The fan cools a finned motor, 92 mm in diameter and drawing 245 W, by blowing along its case. It runs at 1,400 rpm, anticlockwise seen from the grille, all day in rooms up to 40 °C.

Take the end face of the motor shaft as datum. The shaft is 8 mm in diameter for 30 mm back from there, with a flat 3 mm from its axis, and has an M4 thread in its end. A lock nut ends 32 mm behind the datum. A fixed shroud of 94 mm bore surrounds the fan from 12.5 mm behind the datum forwards; allow for run-out and moulding scatter. The grille comes within 7 mm in front of the datum near the fan's rim. The fan must not slip on the shaft or work loose. Production is 3,000 pumps a year, with one fan each.

Warm air and steady running suit glass-filled polyamide, moulded in one piece. The fan is 90 mm across, which leaves 2 mm to the shroud all round, and 20 mm deep.

Five blades, 2 mm thick and set at 21°, each fill 52° of the circle. Together they cover 260°, so none overlaps its neighbour seen along the shaft and a two-part mould opens straight. Behind each blade the hub's draft is reversed for the same reason.

The 40 mm hub is hollow, to keep its walls near 2 mm. Inside, a 12.5 mm boss slides over the last 10.5 mm of the shaft. Its bore is drafted, and leaves 0.05 mm of play at the shaft's end and 0.25 mm at its mouth, so the screw alone holds the fan on. A flat in its bore takes the torque. A 2.5 mm web closes the hub's front and rests on the shaft's end, where the M4 screw clamps it.

The part in FreeCAD (millimetres):

```python
"""Fan. Its open back lies at z = 0 and z points to the grille; the shaft's end, the brief's datum, is at z = 17.5."""

from math import radians, tan
import FreeCAD as App
import Part
from FreeCAD import Vector

fan_shaft_d = 8
fan_d = 90
fan_hub_d = 40
fan_h = 20
blades = 5
blade_arc = 52
blade_angle = 21
blade_t = 2
Z = Vector(0, 0, 1)


def pin(d, z0, z1, draft=1):
    """A round pin of d at z0 that narrows toward z1."""
    h = abs(z1 - z0)
    return Part.makeCone(d / 2, d / 2 - h * tan(radians(draft)), h, Vector(0, 0, z0), Vector(0, 0, z1 - z0))


def slab(size, z0, z1, draft=0, at=(0, 0)):
    """A rectangle at z0 that narrows toward z1."""
    wires = []
    for z, inset in ((z0, 0), (z1, abs(z1 - z0) * tan(radians(draft)))):
        x, y = size[0] / 2 - inset, size[1] / 2 - inset
        corners = [Vector(at[0] + i * x, at[1] + j * y, z) for i, j in ((-1, -1), (1, -1), (1, 1), (-1, 1))]
        wires.append(Part.makePolygon(corners + corners[:1]))
    return Part.makeLoft(wires, True, True)


def blade_sector():
    """The prism that one blade fills, seen along the shaft."""
    s = Part.makeCylinder(fan_d / 2, fan_h, Vector(0, 0, 0), Z, blade_arc)
    s = s.rotated(Vector(0, 0, 0), Z, -blade_arc / 2)
    corners = [e for e in s.Edges
               if abs(e.CenterOfMass.z - fan_h / 2) < 0.01 and e.CenterOfMass.x > fan_d / 4]
    s = s.makeFillet(7, corners)
    return s.cut(Part.makeCylinder(fan_hub_d / 2 - 1.2, fan_h))


BLADE = App.Placement(Vector(0, 0, fan_h / 2), App.Rotation(Vector(1, 0, 0), blade_angle))

plate = Part.makeBox(2 * fan_d, 2 * fan_d, blade_t, Vector(-fan_d, -fan_d, -blade_t / 2))
below = Part.makeBox(2 * fan_d, 2 * fan_d, fan_d, Vector(-fan_d, -fan_d, -fan_d))
blade = blade_sector().common(plate.transformed(BLADE.toMatrix()))
heel = blade_sector().common(below.transformed(BLADE.toMatrix()))
heel = heel.common(pin(fan_hub_d + 0.6, fan_h, 0, 0.6))  # the hub's draft is reversed behind each blade

p = pin(fan_hub_d, 0, fan_h, 0.6)
p = p.makeFillet(1.5, [e for e in p.Edges if e.CenterOfMass.z > fan_h - 0.01])
p = p.multiFuse([s.rotated(Vector(0, 0, 0), Z, i * 360 / blades)
                 for i in range(blades) for s in (blade, heel)]).removeSplitter()
p = p.cut(pin(fan_hub_d - 4.4, 0, fan_h - 2.5))
p = p.fuse(pin(12.5, fan_h - 2, 7)).removeSplitter()
p = p.makeFillet(0.8, [e for e in p.Edges
                       if e.isClosed() and abs(e.CenterOfMass.z - (fan_h - 2.5)) < 0.01])
flat = slab((2, 9), fan_h - 2.5, 6, 0.55, (fan_shaft_d / 2 + 0.03, 0))
p = p.cut(pin(fan_shaft_d + 0.25, 7, fan_h - 2.5, 0.55).cut(flat))  # bore with a flat
p = p.cut(Part.makeCylinder(4.4 / 2, fan_h + 2, Vector(0, 0, -1)))

result = p
Part.show(result)
```
